Lower half of a hand-turned cap that limits a valve piston's lift: nil when screwed in, 0.6 one turn out. Heights in mm from the washer that it lands on at nil.
- Washer: 11 across. A spring, 8 outside, rises from it through this part.
- Cylinder: smooth bore 19 from 0.15 to 4.7; thread M20 × 0.6 from 7.7 to 12.5, where the cylinder ends.
- Knob: boss 12.04 across for its upper 6, then 11.9, 10 long in all; its flange, 24 across, rests on this part at 19. The knob must stay on under 60 N and hand torque.
- Scale ring: bore 16, height 5, outside 23. It turns freely just under the knob's flange until locked, and must not drop off.
- The piston presses on the lower end with up to 120 N.
- The setting must not wander.
- Needed: 2,000 a year.

This is a turned tube of stainless 303, 19 mm long. Its lower face is the stop, cut square to the thread. The 8.5 mm bore clears the spring and leaves the washer a landing.

An O-ring groove, 15.5 mm across and centred at 2.7, takes a 15 × 2 ring. In the 19 mm bore the ring is squeezed by about an eighth, and its drag helps hold the setting. It stays in the smooth bore through the whole turn.

The thread runs from 8 to 13.9, so about 3.9 mm is still engaged one turn out. Above it a 15.9 mm neck, 5.1 mm long, leaves the scale ring 0.1 mm of play between the thread's shoulder and the knob. The socket is reamed to 12 mm and is 10.3 mm deep, so the knob's boss presses in and never bottoms. Round it the neck keeps 1.95 mm of wall.

The part in CadQuery (millimetres):

```python
"""Sleeve."""

import cadquery as cq

EDGE = 0.3  # broken edges
PLAY = 0.1  # off the shaft of a running fit
BORE_D = 19
CAP_D = 20
CAP_GROOVE = (15.5, 2.5)
CAP_RING_Z = 2.7
SLEEVE_L, SLEEVE_NECK_D = 19, 16
CAP_THREAD_Z = 8
PLUG_D, PLUG_L = 12, 10
POCKET_D = 8.5
RING_H = 5
RING_PLAY = 0.1
NECK_Z, SOCKET_Z = SLEEVE_L - RING_H - RING_PLAY, SLEEVE_L - PLUG_L - EDGE


def groove(z, size, outer):
    """O-ring groove round a shaft."""
    return (
        cq.Workplane("XY", origin=(0, 0, z))
        .circle(outer / 2)
        .circle(size[0] / 2)
        .extrude(size[1] / 2, both=True)
    )


land, neck, pocket, plug = (BORE_D - PLAY) / 2, (SLEEVE_NECK_D - RING_PLAY) / 2, POCKET_D / 2, PLUG_D / 2
start = CAP_D / 2 - land
sleeve = (
    cq.Workplane("XZ")
    .polyline([
        (pocket, 0),
        (land - EDGE, 0), (land, EDGE),
        (land, CAP_THREAD_Z - start), (CAP_D / 2, CAP_THREAD_Z),
        (CAP_D / 2, NECK_Z - EDGE), (CAP_D / 2 - EDGE, NECK_Z),
        (neck, NECK_Z),
        (neck, SLEEVE_L - EDGE), (neck - EDGE, SLEEVE_L),
        (plug + EDGE, SLEEVE_L), (plug, SLEEVE_L - EDGE),
        (plug, SOCKET_Z), (pocket, SOCKET_Z),
    ])
    .close()
    .revolve(360, (0, 0, 0), (0, 1, 0))
    .cut(groove(CAP_RING_Z, CAP_GROOVE, BORE_D))
)

result = sleeve
```
